This piece joins two AA cells in series at one end of a toy's battery bay. Take as datum the bay's floor, midway between the two cells. The cell axes lie 7.35 mm to either side and 7.25 mm above the floor. One cell touches with its plus button, 5.1 mm across. The other presses through a coil spring, 4.8 mm across, that will be soldered to your piece.

The bay's side wall is 14.85 mm from the datum on one side, and the next contact begins 17 mm away on the other. Along the cells you have 0.5 mm. The floor is ABS, 1.6 mm thick, with free space behind it, and may be slotted. The piece must stay put when a child changes the cells. It carries 0.8 A at most, indoors. We need 200,000 a year.

The piece must conduct, take solder and hold itself in a plastic floor, all within 0.5 mm. Brass sheet 0.4 mm thick, nickel plated, does this, and at 200,000 a year it is stamped flat with no bend.

The plate is 24.7 mm wide, so it reaches 5 mm beyond each cell's axis and stays 4.7 mm clear of the next contact. It stands 12 mm high, well past the axes at 7.25 mm, so button and spring both land on metal.

Two tags, 3 mm wide and 5 mm long, go through slots in the floor below the cell axes. Each has a barb on both edges, 0.25 mm proud and between 0.6 and 1.5 mm down, so it bites inside the 1.6 mm floor. Two tags also keep the plate from twisting. Each tag has a 1.2 mm eye behind the floor. The plate's top corners and the tag ends are rounded to 0.6 mm.

CAD program (CadQuery, mm):

```python
"""Double contact."""

import cadquery as cq

CELL_PITCH = 14.7
CONTACT_T, CONTACT_W, CONTACT_H, TAG_W, TAG_L = 0.4, 10, 12, 3, 5
CONTACT_CORNER = 0.6
CONTACT_EYE_D = 1.2
TAG_BARB = 0.25
EYE_DROP = 1.6 - TAG_L


def flipped(points):
    return [(-x, y) for x, y in points]


def contact_outline(cells):
    """A plate across that many cells, with a solder tag under each; the tags' barbs bite into the bay's floor."""
    half, tags = (CONTACT_W + (cells - 1) * CELL_PITCH) / 2, [(k - (cells - 1) / 2) * CELL_PITCH for k in range(cells)]
    side = [(TAG_W / 2, 0), (TAG_W / 2, -0.6), (TAG_W / 2 + TAG_BARB, -0.7), (TAG_W / 2, -1.5), (TAG_W / 2, -TAG_L)]
    feet = [(x + u, v) for x in tags for u, v in (*flipped(side), *side[::-1])]
    return [(-half, 0), *feet, (half, 0), (half, CONTACT_H), (-half, CONTACT_H)], [(x, EYE_DROP) for x in tags]


cells = 2

outline, eyes = contact_outline(cells)
plate = (
    cq.Workplane("XY")
    .polyline(outline)
    .close()
    .extrude(CONTACT_T)
    .edges("|Z")
    .edges(">Y or <Y")
    .fillet(CONTACT_CORNER)
    .faces(">Z")
    .workplane(origin=(0, 0, 0))
    .pushPoints(eyes)
    .hole(CONTACT_EYE_D)
)

result = plate
```
